This is the body of a robot's two-finger gripper, between motor and fingers. Datum: motor axis; x is the fingers' travel, z runs forward from the motor's front.

- Motor: 56 diameter, M3 threads 6.5 deep on a 50 circle (30° and every 60°), two 3 mm dowels at x ±24.5, 3 proud. A 35 mm flange turns up to z 5; its 9.4 stem goes on forward.
- Two guide rails, 7 wide and 85 long, seated at z 10: one at y 13.5 from x -34.7 to 50.3, the other turned by 180°. M2 screws every 15 from x -29.7. They must lie parallel. Their blocks run 1.5 above that seat and reach x ±50 and y ±22.
- Racks on the guides sweep to x ±50 and y ±23, between z 17 and 23. Their corners there are rounded 3.5.
- Finger carriers slide over it from z 23.
- Each finger loads its rail with up to 16 N m, tipping along x.
- A camera bracket takes three M2.5 screws, 9 apart, on one long side.
- 400 a year.

Parallel rails are what this piece is for, so their floor and the edges they are pushed against are milled in one set-up. The edges are 1 mm high at y ±17 and 88 long, and guide each rail over 78.7 of its 85 mm. It is 6061.

The box is 104 x 49, with walls of 1.2. Inside, that leaves 0.8 beyond the racks at the ends and 0.3 at the sides. The rim stops at z 22.5, half a millimetre under the carriers.

The floor is 3 thick between z 7 and 10, and the rails' M2 threads go right through it. Behind it a round boss meets the motor. Two dowels place it, and four M3x14, countersunk in the floor, hold it with 4.2 mm of thread in the motor. Their heads lie under the rails, where a proud one can lift a rail. Countersinks 6.7 across would bring the largest just flush, with nothing to spare, so they go 0.2 deeper, to 7.1 across. A 36 mm recess gives the turning flange 1 mm in front, and an 11 mm hole passes the stem.

The boss is cut flat at the long sides, where the camera's three threads have solid metal. Shallow pockets between the rails' ends take out weight.

CAD program (FreeCAD, mm):

```python
"""Rail housing."""

import math
import FreeCAD as App
import Part
from FreeCAD import Vector

PITCH = {2: 0.4, 2.5: 0.45, 3: 0.5, 4: 0.7}
CLEAR = {2: 2.4, 2.5: 2.9, 3: 3.4, 4: 4.5}
SUNK = 2.24
DOWEL_SLIP = 3.02
ACT_D = 56
FRONT_R = 25
CASE_DOWEL_R = 24.5
OUT_D = 35
BOX_X, BOX_Y, BOX_Z, BOX_TOP, BOX_FLOOR, BOX_WALL, FLARE_D = 104, 49, 7, 22.5, 10, 1.2, 63
DATUM_L, DATUM_H = 88, 1  # the edges that the rails are pushed against
BOX_SINK = 0.2  # keeps the largest screw heads below the rails
RAIL_Y = 13.5
RAIL_W = 7
RAIL_SCREWS = [-29.7 + 15 * k for k in range(6)]
PINION_BORE = 8


def polar(r, angles):
    return [(r * math.cos(math.radians(a)), r * math.sin(math.radians(a))) for a in angles]


CASE_DOWELS = {"short": polar(CASE_DOWEL_R, (0, 180)), "long": polar(CASE_DOWEL_R, (90, 270))}
BOX_SCREWS = polar(FRONT_R, (30, 150, 210, 330))


def under(z, points):
    """Places on a face that looks down."""
    return [(Vector(x, y, z), Vector(0, 0, 1)) for x, y in points]


def over(z, points):
    """Places on a face that looks up."""
    return [(Vector(x, y, z), Vector(0, 0, -1)) for x, y in points]


def holes(places, d, depth):
    return [Part.makeCylinder(d / 2, depth, point, direction) for point, direction in places]


def tapped(places, d, depth):
    """A blind thread, with its core hole three pitches deeper."""
    return holes(places, d, depth) + holes(places, d - PITCH[d], depth + 3 * PITCH[d])


def reamed(places, d, depth):
    """A blind fit, with its drilled hole a little deeper."""
    return holes(places, d, depth) + holes(places, round(d - 0.2, 1), depth + 0.6)


def countersunk(places, d, depth, sink=0):
    heads = [
        Part.makeCone(SUNK * d / 2 + sink, CLEAR[d] / 2, (SUNK * d - CLEAR[d]) / 2 + sink, point, direction)
        for point, direction in places
    ]
    return holes(places, CLEAR[d], depth) + heads


def disc(d, z0, z1):
    return Part.makeCylinder(d / 2, z1 - z0, Vector(0, 0, z0))


def block(x0, x1, y0, y1, z0, z1):
    return Part.makeBox(x1 - x0, y1 - y0, z1 - z0, Vector(x0, y0, z0))


def rounded(x0, x1, y0, y1, z0, z1, radius):
    """A block with rounded upright edges."""
    box = block(min(x0, x1), max(x0, x1), y0, y1, z0, z1)
    return box.makeFillet(radius, [e for e in box.Edges if e.BoundBox.ZLength > 0.1])


def turned(outline):
    """Revolves (diameter, z) points about z."""
    points = [Vector(0, d / 2, z) for d, z in outline]
    half = Part.Face(Part.makePolygon(points + points[:1]))
    return half.revolve(Vector(0, 0, 0), Vector(0, 0, 1), 360)


def both(points):
    """Points of one finger's side, and those of the other."""
    return points + [(-x, -y) for x, y in points]


CAMERA_THREADS, CAMERA_TAP = [(Vector(x, -BOX_Y / 2, BOX_Z / 2 + 0.5), Vector(0, 1, 0)) for x in (-9, 0, 9)], 3.5  # for a camera bracket

part = turned([(0, 0), (ACT_D - 2, 0), (ACT_D - 2, 1.5), (ACT_D + 1, 1.5), (ACT_D + 1, BOX_Z - 3), (FLARE_D, BOX_Z), (0, BOX_Z)])
part = part.common(block(-40, 40, -BOX_Y / 2, BOX_Y / 2, 0, BOX_Z))
part = part.fuse(rounded(-BOX_X / 2, BOX_X / 2, -BOX_Y / 2, BOX_Y / 2, BOX_Z, BOX_TOP, 2.5)).removeSplitter()
part = part.makeChamfer(0.6, [e for e in part.Edges if e.CenterOfMass.z > BOX_TOP - 0.01])

x, y = BOX_X / 2 - BOX_WALL, BOX_Y / 2 - BOX_WALL
cuts = [
    rounded(-x, x, -y, y, BOX_FLOOR + DATUM_H, BOX_TOP, 2.7),
    block(-x, x, -RAIL_Y - RAIL_W / 2, RAIL_Y + RAIL_W / 2, BOX_FLOOR, BOX_TOP),
]
for i in (-1, 1):
    cuts.append(rounded(i * DATUM_L / 2, i * x, -y, y, BOX_FLOOR, BOX_TOP, 2.7))
    cuts.append(rounded(i * 31, i * (x - 3), -7, 7, BOX_Z + 1.2, BOX_FLOOR, 3))
cuts += reamed(under(0, CASE_DOWELS["short"]), DOWEL_SLIP, 4)
cuts.append(disc(OUT_D + 1, 0, BOX_Z - 1))
cuts.append(disc(PINION_BORE + 3, 0, BOX_FLOOR))
cuts += countersunk(over(BOX_FLOOR, BOX_SCREWS), 3, BOX_FLOOR, BOX_SINK)
cuts += holes(over(BOX_FLOOR, both([(sx, RAIL_Y) for sx in RAIL_SCREWS])), 2, BOX_FLOOR)
cuts += tapped(CAMERA_THREADS, 2.5, CAMERA_TAP)
for tool in cuts:
    part = part.cut(tool)

result = part.removeSplitter()
Part.show(result)
```
